Two of these carry the steered front wheel of a sweeper, one on each side. The axle's centre is the datum: the legs clamp the spacers beside the wheel's bearings, 100 mm across, and the axle is 99 mm long and tapped M10 in both ends, and the wheel is 250 mm across and 80 mm wide. The fork's crown, a steel plate 136 mm wide and 100 mm long, has its underside 149 mm above. The wheel bears 1.9 kN, and in a tight turn the paving pushes it sideways with half of that. Water, grit and salt reach everything, and the maker needs 400 a year.

Side load decides this leg, as it bends the plate across its thin direction. Each leg takes half of 950 N, 149 mm below the crown, which is 71 N m.

I use 10 mm S235, laser cut, welded to the crown and then painted against water and salt. At the weld the leg is 88 mm wide, so its section is 88 × 10²/6 = 1,467 mm³ and the stress 48 MPa, against a yield of 235. Weight and tilt add about 2 kN along one leg, which is 2 MPa. A plate of 5 mm would see four times that, with little left for jolts and the weld.

The leg tapers to 40 mm at its rounded foot, 22 mm below the axle, where less bending arrives. A plain 10.5 mm hole takes an M10 screw into the axle's end, so the wheel comes out once two screws are undone. The 88 mm top leaves 6 mm of crown at each end for the weld.

CAD program (CadQuery, mm):

```python
"""Fork leg, drawn flat: y points up to the crown, z runs along the axle.

The origin is on the axle's line in the middle of the plate, 55 mm from the axle's centre.
AXLE_Z and FORK_TOP are heights above the paving.
"""

import cadquery as cq

WHEEL_D = 250
AXLE_Z = WHEEL_D / 2
FORK_T = 10
FORK_TOP = 284

top = FORK_TOP - FORK_T - AXLE_Z

result = (
    cq.Workplane("XY")
    .polyline([(20, -22), (44, top), (-44, top), (-20, -22)])
    .close()
    .extrude(FORK_T / 2, both=True)
    .edges("|Z")
    .edges("<Y")
    .fillet(18)
    .faces(">Z")
    .workplane(origin=(0, 0, 0))
    .hole(10.5)
)
```
